Four feet hold a racing quadcopter level on the ground and soften its landings. Ready to fly it weighs 0.71 kg, so each foot carries about 1.7 N at rest.

Each foot sits under the flat shank of an arm, which is free from 20 to 70 mm inboard of the motor axis and 9.5 to 10.5 mm wide, with 0.4 mm chamfers along its edges. The lowest screw heads of the body reach 6.15 mm below the arm's underside and must stay off the ground. The whole frame is to stay low. Feet get torn off on rough ground and are replaced by the pilot. 20,000 are needed a year.

The screw heads set the height: 8 mm of foam leaves 8 − 6.15 = 1.85 mm beneath them. A 6 mm foot would stand on the heads.

The plan is 24 × 9 mm, about as wide as the flat of the shank. At rest the foam sees 1.7 N over 213 mm², or about 8 kPa. The heads touch only when the foam is squeezed by 23 %, which a hard landing may do; the foam's grade is to be tested for that.

Corners are rounded to 2 mm. The block is the same either way round, so it can't be fitted wrongly. A steel-rule die cuts it from adhesive-backed sheet, and the pilot peels and sticks a new one.

The part in OpenSCAD (millimetres):

```openscad
// Landing pad.

$fn = 96;

foot_l = 24;
foot_w = 9;
foot_h = 8;
foot_r = 2;

module rounded_rectangle(l, w, r) {
    offset(r = r)
        square([l - 2 * r, w - 2 * r], center = true);
}

linear_extrude(height = foot_h)
    rounded_rectangle(foot_l, foot_w, foot_r);
```
